On a steered robot wheel, a servo turns the wheel's fork through a pair of gears. This is the gear on the servo.

Requirements:
- Mesh with a gear of 48 teeth, module 0.8, 20° pressure angle and 6 mm face, on 38.4 mm centres. Its teeth are thinned by 0.08 mm, and it is of uncoated 7075 aluminium.
- Turn the fork by exactly the servo's angle, the opposite way, so that the servo's angle signal needs only its sign changed.
- Sit on a 32 mm servo hub, 6 mm thick, with a 13.96 mm pilot standing 2 mm high and four M4 threads on a 16 mm square. M4 x 10 button screws with 7.6 mm heads are to be used, and must not come out under the hub.
- Pass 3.3 N m at stall, in both directions.
- Run dry, indoors, with some dust.
- 100 a year.

Equal angles mean equal gears, so this one has 48 teeth of module 0.8 and is 40 mm across the tips. The teeth are thinned by 0.08 mm like the mate's, which gives 0.16 mm of backlash, or 0.5°, before coating.

Stall puts 3.3 / 0.0192 = 172 N on the teeth. Over a 6 mm face that bends a tooth root to about 90 MPa, which 7075 carries easily at a fraction of steel's weight. The blank is turned and the teeth are hobbed, so no special tool is needed for this standard module.

Bare 7075 galls when it runs dry on bare 7075, so this gear is hard-anodised, 25 µm thick. Its hard oxide would wear a bare mate, so the mate's designer is asked for the same coating there, with the bore that centres the mate masked. This gear's bore is masked too, as the coating would take 0.025 mm of its 0.04 mm play on the pilot. The coating thickens each tooth by about 0.025 mm, which leaves 0.11 mm of backlash, or 0.3°. It can also halve 7075's fatigue strength, to about 80 MPa at 500 million cycles, but stalls, at 90 MPa, are far fewer.

The 14 mm bore slips over the hub's pilot and centres the gear; the screws pass through 4.3 mm holes and only clamp. A 31 mm pocket, 1.4 mm deep, lowers their heads and leaves a 4.6 mm web. An M4 x 10 screw then reaches 5.4 mm into the 6 mm hub. The rim between pocket and tooth roots is still 2.7 mm thick.

The part in build123d (millimetres):

```python
"""Steering pinion. Hard-anodised 0.025 thick, with the bore masked; the sizes are before coating."""

from math import acos, cos, degrees, hypot, pi, radians, sin, tan
from build123d import *

BREAK = 0.3  # edge break and lead-in
BOLT_SQUARE = 16
BOLTS = [(x * BOLT_SQUARE / 2, y * BOLT_SQUARE / 2) for x, y in ((1, 1), (-1, 1), (-1, -1), (1, -1))]
M4_CLEAR = 4.3
PILOT_D = 14
PLAY = 0.04  # taken off a pilot that slips into its bore
SLIP = 0.02  # taken off a journal that slides through its bearings
END_FLOAT = 0.1  # left where a second face would otherwise seat first
Z_CHANNEL = 79.3
GRID = 8
BLOCK_T = 7
Z_LOWER_BLOCK, Z_UPPER_BLOCK, Z_MOTOR_BLOCK = (Z_CHANNEL + GRID * row for row in (1, 5, 8))
RING_ID = 30
RING_W = 4
RING_LAND = 32
PRESSURE_ANGLE = radians(20)
GEAR_MODULE, GEAR_TEETH, GEAR_W, GEAR_BACKLASH = 0.8, 48, 6, 0.08
GEAR_CENTRES = GEAR_MODULE * GEAR_TEETH
GEAR_OD = GEAR_MODULE * (GEAR_TEETH + 2)
GEAR_POCKET_D, GEAR_POCKET = 31, 1.4
Z_GEAR = 126
Z_UPPER_RING = Z_UPPER_BLOCK + BLOCK_T / 2 - RING_W
COLLAR_L = Z_GEAR - Z_UPPER_RING - RING_W - END_FLOAT
TUBE_D = RING_ID - SLIP


def polar(r, angle):
    return r * cos(radians(angle)), r * sin(radians(angle))


def chamfered(points):
    """The corners of a closed outline; a third number on a corner is its chamfer."""
    out = []
    for before, (r, z, *size), after in zip(points[-1:] + points[:-1], points, points[1:] + points[:1]):
        for other in (before, after) if size else ():
            run = hypot(other[0] - r, other[1] - z)
            out.append((r + (other[0] - r) * size[0] / run, z + (other[1] - z) * size[0] / run))
        out += [] if size else [(r, z)]
    return out


def half_section(points):
    with BuildSketch(Plane.XZ) as sketch:
        with BuildLine():
            Polyline(*chamfered(points), close=True)
        make_face()
    return sketch.sketch


def involute(angle):
    return tan(angle) - angle


def gap_angle(r, pitch_r, module, backlash):
    """Half the angle of a tooth gap at radius r."""
    base = pitch_r * cos(PRESSURE_ANGLE)
    return (pi * module / 2 + backlash) / (2 * pitch_r) - involute(PRESSURE_ANGLE) + involute(acos(min(base / r, 1)))


def spur_outline():
    pitch_r, root_r, tip_r = GEAR_CENTRES / 2, GEAR_CENTRES / 2 - 1.25 * GEAR_MODULE, GEAR_OD / 2
    radii = [root_r + (tip_r - root_r) * k / 4 for k in range(5)]
    half = [(r, 180 / GEAR_TEETH - degrees(gap_angle(r, pitch_r, GEAR_MODULE, GEAR_BACKLASH))) for r in radii]
    with BuildSketch() as sketch:
        with BuildLine():
            for k in range(GEAR_TEETH):
                at, step = k * 360 / GEAR_TEETH, 360 / GEAR_TEETH
                Spline(*[polar(r, at - a) for r, a in half])
                ThreePointArc(polar(tip_r, at - half[-1][1]), polar(tip_r, at), polar(tip_r, at + half[-1][1]))
                Spline(*[polar(r, at + a) for r, a in reversed(half)])
                ThreePointArc(polar(root_r, at + half[0][1]), polar(root_r, at + step / 2), polar(root_r, at + step - half[0][1]))
        make_face()
    return sketch.sketch


GEAR_WEB = GEAR_W - GEAR_POCKET
GEAR_TOP = [(GEAR_OD / 2, 0), (GEAR_OD / 2, GEAR_W), (GEAR_POCKET_D / 2, GEAR_W), (GEAR_POCKET_D / 2, GEAR_WEB), (PILOT_D / 2, GEAR_WEB, BREAK), (PILOT_D / 2, 0, BREAK)]
COLLAR_SECTION = [((TUBE_D + PLAY) / 2, 0), ((TUBE_D + PLAY) / 2, -COLLAR_L, 0.2), (RING_LAND / 2, -COLLAR_L), (RING_LAND / 2, 0)]
collar = False

with BuildPart() as gear:
    extrude(spur_outline(), GEAR_W, dir=(0, 0, 1))
    revolve(half_section([(0, 0), (PILOT_D / 2 + BREAK, 0), (PILOT_D / 2, BREAK), *GEAR_TOP[4:1:-1], (0, GEAR_W)]), Axis.Z, mode=Mode.SUBTRACT)
    if collar:
        revolve(half_section(COLLAR_SECTION), Axis.Z)
    with Locations(*BOLTS):
        Hole(M4_CLEAR / 2)

result = gear.part
```
